- One of two arms that hold up the rear of a mower's cutting deck and swing it through 57 degrees.
- Datum: pivot centre, with the deck near the top of its travel; y rearward, z up.
- Pivot: a 15.92 mm pin at (0, 0). The arm runs beside a frame rail, 2.5 mm from its face.
- Deck eye: (208, −70). A pressed-in bronze bush, 18 outside, with a 6 mm barrel.
- Turning force comes through a 20 mm steel cross rod that meets the arm's outer face at (−27, 51) and is joined to it for good. A lever at the rod's far end, 55 mm away, drives it.
- Load: 600 N down at the deck eye in a 3 g jolt, with half of the deck on the rear arms.
- Wet clippings and grit. 600 a year.

The bush's barrel sets the plate's thickness at 6 mm. I cut it by laser from S355.

The eye is 219 mm from the pivot, so the moment can't pass 600 N × 219 mm = 131 N m. Across the pivot the plate is 44 mm deep less the 16 mm bore, a section modulus of 1,840 mm³, so the stress is 71 MPa.

The rod drives from the side. Its force, 131 N m / 58 mm = 2.3 kN, twists the plate by 2.3 kN × 30.5 mm = 70 N m, or about 190 MPa in shear where it is 34 mm wide. S355 yields at 205, so this is to be tested.

A radius of 16 at both ends leaves 7 mm round the bush and 6 mm round the rod for its weld.

Welding the rod can pull the plate, so the laser cuts only pilot holes. The 16 and 18 mm fits are reamed afterwards, and masked when the arm is painted.

CAD program (FreeCAD, mm):

```python
"""Rear arm, drawn flat about the pivot's centre: x is the brief's y (rearward), y is its z (up), and z runs through the plate."""

import FreeCAD as App
import Part
from FreeCAD import Vector
from math import acos, atan2, cos, degrees, dist, radians, sin

CRANK_T = 6
CRANK_LEAN = 28
CRANK_BOSS = 22
TIE_RADIUS = 58
ARM_KNEE, ARM_TIP, ARM_EYE = (80, -42), (208, -70), 16
PIVOT_BORE = 16
LINK_BUSH_D = 18


def polar(radius, angle, centre=(0, 0)):
    return Vector(centre[0] + radius * cos(radians(angle)), centre[1] + radius * sin(radians(angle)), 0)


def wraps(circles):
    """Where a band laid anticlockwise round circles (x, y, r) meets and leaves each, as angles."""
    leave = [degrees(atan2(b[1] - a[1], b[0] - a[0]) - acos((a[2] - b[2]) / dist(a[:2], b[:2]))) for a, b in zip(circles, circles[1:] + circles[:1])]
    return [(on, on + (off - on) % 360) for on, off in zip(leave[-1:] + leave[:-1], leave)]


def band(circles):
    """The face inside that band."""
    turns = wraps(circles)
    edges = []
    for i, (c, (on, off)) in enumerate(zip(circles, turns)):
        after = (i + 1) % len(circles)
        edges.append(Part.Arc(*(polar(c[2], a, c) for a in (on, (on + off) / 2, off))).toShape())
        edges.append(Part.LineSegment(polar(c[2], off, c), polar(circles[after][2], turns[after][0], circles[after])).toShape())
    return Part.Face(Part.Wire(edges))


def leaning(radius):
    """A point at that distance from the pivot, on the line to the cross rod."""
    point = polar(radius, 90 + CRANK_LEAN)
    return point.x, point.y


def lower_arm():
    through = Vector(0, 0, CRANK_T)
    inner = band([(0, 0, CRANK_BOSS), (*ARM_KNEE, CRANK_BOSS)]).extrude(through)
    outer = band([(*ARM_KNEE, CRANK_BOSS), (*ARM_TIP, ARM_EYE)]).extrude(through)
    return inner.fuse(outer).removeSplitter()


arm = band([(0, 0, CRANK_BOSS), (*leaning(TIE_RADIUS), 16)]).extrude(Vector(0, 0, CRANK_T))
arm = arm.fuse(lower_arm()).removeSplitter()
arm = arm.cut(Part.makeCylinder(PIVOT_BORE / 2, CRANK_T))
arm = arm.cut(Part.makeCylinder(LINK_BUSH_D / 2, CRANK_T, Vector(*ARM_TIP, 0)))

result = arm
Part.show(result)
```
